Design the floor of a four-wheeled indoor robot. It ties the feet of four motor brackets together and carries the electronics and two battery bays. Datum: plate centre, x forward, z = 0 at the underside, 16 mm above the ground.

- Bracket feet rest on top, with M3 threads at x = ±92.5 and ±129.5, y = ±66. Each bracket may pull sideways with 80 N.
- The right-hand brackets have a hole and a slot for 3 mm pins at (±104, -66). The pins' 3.56 mm collars clinch into the plate, in 3.5 mm holes.
- Circuit board: M3 fixings at (±50, ±24.5), its underside at z = 6.
- Battery bays: M3 fixings at x = ±43.5, y = ±42 and ±82; 4 mm pegs at (±30, ±62).
- Warm air from the board and the motors must leave downward.
- Room: wheels begin at y = ±79 for x beyond ±72; body walls at x = ±153 and y = ±92. Between x = ±37 the doors stand over the plate, which may reach y = ±94.
- 1,500 a year.

One sheet of 2 mm DC01 steel does the job. The bracket pull of 80 N is small, so stiffness and true hole positions matter more than strength. At 1,500 a year I laser-cut the blank rather than pay for a die.

Between the wheels the plate is 154 mm wide, which leaves over 2 mm to each wheel. It widens at the bays, and a sill reaches y = ±93.5 under each door. At front and rear a lip 88 mm wide is folded up to 9 mm and stiffens the edge.

Board and bay fixings are 4.2 mm holes for clinched standoffs and nuts, since 2 mm of sheet holds too little thread. The two pin seats are reamed. Each bay's pegs get a round hole and a slot, so that moulding shrinkage cannot jam them. Thirty-two slots of 4 x 36 mm give about 45 cm² for air. Powder coat protects the steel. At about 0.08 mm a face it would narrow the pegs' 4.1 mm holes and slots to 3.94 mm, too tight for 4 mm pegs, so these four are plugged while it goes on. Standoffs, nuts and pins are clinched into the bare sheet first, and their threads and the pins are capped.

CAD program (CadQuery, mm):

```python
"""Base plate."""

import math

import cadquery as cq

PILOT_PLAY, SLOT_PLAY = 0.1, 0.8  # of every locating hole and slot


def both_sides(*points):
    return [(x, s * y) for x, y in points for s in (-1, 1)]


WHEELBASE = 222
MOTOR_Y = 75
SHEET = 2
BEND_R = 2
FRAME_Y = MOTOR_Y + SHEET
M3_CLEAR = 3.4
CLINCH_HOLE = 4.2
DOWEL_HOLE = 3.5
BRACKET_FOOT_HOLE = (18.5, 66)
BASE_DOWEL_X = 7
BASE_END, BASE_LIP_W, BASE_LIP_H, WING_X, WING_Y, SILL_Y = 152, 88, 9, 64, 91.5, 93.5
HATCH_W = 73
BAY_MOUTH_Y = 91
BAY_DEPTH = 58
BAY_FEET = both_sides((43.5, 20))
BAY_PEG_X, BAY_PEG_D = 30, 4
DRIVE_BOARD_HOLES = both_sides((-50, 24.5), (50, 24.5))


def rounded_outline(quarter, radius):
    """A plate's outline from its points in the +x +y quarter, with all corners rounded."""
    half = quarter + [(-x, y) for x, y in quarter[::-1]]
    points = half + [(x, -y) for x, y in half[::-1]]
    return cq.Sketch().polygon(points + points[:1]).vertices().fillet(radius)


def axle_holes(dx, y):
    return both_sides(*[(x * WHEELBASE / 2 + i * dx, y) for x in (1, -1) for i in (1, -1)])


BASE_FLAT_END = BASE_END - SHEET - BEND_R
BAY_MID_Y = BAY_MOUTH_Y - BAY_DEPTH / 2
BAY_SCREWS = both_sides(*[(i * x, BAY_MID_Y + y) for x, y in BAY_FEET for i in (-1, 1)])
BASE_DOWELS = [(x * (WHEELBASE / 2 - BASE_DOWEL_X), -BRACKET_FOOT_HOLE[1]) for x in (1, -1)]  # into the hole of one right bracket and the slot of the other
AIR_SLOTS = both_sides(*[(x + i * 9.5, 22) for x in (-73, 73, -WHEELBASE / 2, WHEELBASE / 2) for i in (-1.5, -0.5, 0.5, 1.5)])  # air for boards and motors


def base_flat(dowel_hole=DOWEL_HOLE):
    """The flat of the base plate, up to where its two lips begin."""
    sill, shoulder = HATCH_W / 2 - 0.5, BASE_FLAT_END - 5
    outline = rounded_outline([(shoulder, FRAME_Y - 10), (shoulder - 7, FRAME_Y), (WING_X, FRAME_Y), (WING_X, WING_Y), (sill + 1, WING_Y), (sill - 3, SILL_Y)], 2)
    peg_d = BAY_PEG_D + PILOT_PLAY
    return (
        cq.Workplane("XY")
        .placeSketch(outline)
        .extrude(SHEET)
        .union(cq.Workplane("XY").box(2 * BASE_FLAT_END, BASE_LIP_W, SHEET, centered=(True, True, False)))
        .faces(">Z")
        .workplane(origin=(0, 0, 0))
        .pushPoints(axle_holes(*BRACKET_FOOT_HOLE))
        .hole(M3_CLEAR)
        .pushPoints(DRIVE_BOARD_HOLES + BAY_SCREWS)
        .hole(CLINCH_HOLE)
        .pushPoints(BASE_DOWELS)
        .hole(dowel_hole)
        .pushPoints(both_sides((BAY_PEG_X, BAY_MID_Y)))
        .hole(peg_d)
        .pushPoints(both_sides((-BAY_PEG_X, BAY_MID_Y)))
        .slot2D(SLOT_PLAY + peg_d, peg_d)
        .cutThruAll()
        .pushPoints(AIR_SLOTS)
        .slot2D(36, 4, 90)
        .cutThruAll()
    )


def bent_leg(height):
    """The section of a right-angled bend and its leg: it begins at x = 0 on the sheet's underside, and rises to that height."""
    outer = BEND_R + SHEET
    c = math.sqrt(0.5)
    return (
        cq.Workplane("XZ")
        .moveTo(0, 0)
        .threePointArc((outer * c, outer - outer * c), (outer, outer))
        .lineTo(outer, height)
        .lineTo(BEND_R, height)
        .lineTo(BEND_R, outer)
        .threePointArc((BEND_R * c, outer - BEND_R * c), (0, SHEET))
        .close()
    )


lip = bent_leg(BASE_LIP_H).extrude(BASE_LIP_W / 2, both=True).translate((BASE_FLAT_END, 0, 0))

result = base_flat().union(lip).union(lip.rotate((0, 0, 0), (0, 0, 1), 180))
```
